A flooded pool robot has foam high in its hull and needs ballast low down, so that it sinks and stays upright. One piece goes on each side, and each must pull down with at least 1 N under water.

It rests on two chassis bosses, 52 mm apart fore and aft, with cored holes 14 mm deep for 4.2 x 16 mm thread-forming screws. From the point midway between them there is room for 26 mm outward, 30 mm inward, and 45 mm forward and back. Above the bosses, 30 mm is free. The piece must not shift or rattle when the robot is dropped into the pool, nor rust in chlorinated or salt water, which surrounds it all the time. Keep its mass as low in the hull as you can. 40,000 a year.

Low and dense means a flat plate lying on the bosses. Stainless steel 316 stands the water without a coating that could chip.

The plate is 46 x 86 x 4 mm, which fits the room with 2 mm or more to spare. Its mass is 15.6 cm³ x 8 g/cm³ = 125 g. Less the 15.6 g of water it displaces, it pulls down with 1.07 N.

At 40,000 a year a die that blanks and pierces in one stroke is the natural way to make a flat plate with two holes. The holes are 5 mm, wider than the sheet is thick, so the punches are sturdy, and they leave the 4.2 mm screws some play. Through 4 mm of plate, the 16 mm screws still have 12 mm in the bosses. The corners have a 4 mm radius, and tumbling takes off the burrs, so the plate is safe to handle.

CAD program (CadQuery, mm):

```python
"""Trim weight. With the floats it keeps the flooded robot upright; the whole robot displaces about 6.5 litres and sinks with about 5 N."""

import cadquery as cq

SIDES = (-1, 1)  # rear, front: the holes lie fore and aft
WEIGHT = (46, 86, 4)
WEIGHT_SCREWS = [(109, -4), (109, 48)]


def weight_holes():
    (_, y0), (_, y1) = WEIGHT_SCREWS
    return [(0, s * (y1 - y0) / 2) for s in SIDES]


w, length, t = WEIGHT
weight = (
    cq.Workplane("XY")
    .box(w, length, t, centered=(True, True, False))
    .edges("|Z")
    .fillet(4)
    .faces(">Z")
    .workplane(origin=(0, 0, t))
    .pushPoints(weight_holes())
    .hole(2 * 2.5)
)

result = weight
```
